Along each side of an indoor robot vehicle the white side panel dips below the horizontal plate above it. The gap needs a dark backing that hides the wiring behind. Measured from the middle of the dip and from the plate's underside:
- the panel is 2 mm steel, and its edge lies 8 mm down for 248 mm each way, then slopes to 6 mm down at 258 mm and stays there until 260 mm;
- the panel's top flanges begin at 260 mm each way, on the inside;
- cables run 8 mm behind the panel's inner face;
- the piece is fixed to that inner face, must not touch the plate above, and carries nothing.

Two go on each vehicle, 300 a year. Dry indoor use, wiped clean now and then.

This is a flat backing with no load, so I cut it by laser from 3 mm black acrylic. It is dark right through, needs no paint, and leaves 5 mm to the cables.

The flanges set the length. At 518 mm it ends 259 mm from the middle, 1 mm short of each flange, which leaves a 1 mm slit open at each end.

The height is 20 mm. Set 0.5 mm under the plate, it shows 7.5 mm in the dip and keeps 12.5 mm behind the panel for the adhesive. The corners have a 2 mm radius.

The part in CadQuery (millimetres):

```python
"""Side strip, drawn flat: X runs along the panel, Y up and Z outward to the panel's inner face.
The origin is the middle of the face toward the cables, 10.5 mm below the plate's underside."""

import cadquery as cq

SKIN_T = 2
DIP_TOP = 258  # half the length of the dip in the side panel's upper edge, at the top
DIP_STRIP = 20  # this strip's height
WINDOW_T = 3

result = (
    cq.Workplane("XY")
    .rect(2 * DIP_TOP + SKIN_T, DIP_STRIP)
    .extrude(WINDOW_T)
    .edges("|Z")
    .fillet(2)
)
```
